- This piece ends a telescopic stand leg and joins it to a tilting foot.
- Leg: rectangular steel tube, 70 mm high and 60 mm wide outside, 5 mm wall. It stops 45 mm short of the foot pin's axis.
- The pin's axis lies 0.7 mm below the tube's centreline, in line with the other pin holes of the leg.
- Foot: two cheeks 62 mm apart, and a loose 24.5 mm pin through both. The sole's upper face is 58 mm below the pin.
- The leg slopes between 30° and 55°, and the foot stays flat on the floor.
- Worst load: 6.5 kN upward at the pin.
- Needed: 80 a year. They are set up by hand, on dusty floors.

A solid block suits this joint better than a drilled tube end, since the pin then bears over the full width: 6,500 N / (60 × 24.5 mm) = 4.4 MPa.

The block is flame cut from 60 mm S355 plate, so the plate's thickness gives the width. That leaves 1 mm to each foot cheek. Its back is 70 mm high and covers the tube's end, where it is welded all round.

The nose is a 35 mm radius about the tube's centreline. It stays clear of the sole, 58 mm below, at every slope. The hole is drilled to 25 mm, giving the pin 0.5 mm of play for fitting by hand. It sits 0.7 mm below centre, as the leg's other holes do, and about 22 mm of steel remains under it.

CAD program (CadQuery, mm):

```python
"""Leg tip, drawn on its side: x runs along the leg, away from the tube, y is up and z goes across the width.

The origin is on one side face, at the height of the tube's centreline, 0.7 mm over the foot pin's axis.
"""

import cadquery as cq

LEG_PIN = 25
INNER_H = 70
INNER_W = 60
INNER_RISE = 0.7  # the tube's centreline over its pins' axes: load across the leg then goes into the top wall of the outer tube that it slides in, not into the pin that locks it there
TIP_L = 45

tip = (
    cq.Workplane("XY")
    .moveTo(0, INNER_H / 2)
    .lineTo(-TIP_L, INNER_H / 2)
    .lineTo(-TIP_L, -INNER_H / 2)
    .lineTo(0, -INNER_H / 2)
    .threePointArc((INNER_H / 2, 0), (0, INNER_H / 2))
    .close()
    .moveTo(0, -INNER_RISE)
    .circle(LEG_PIN / 2)
    .extrude(INNER_W)
)

result = tip
```
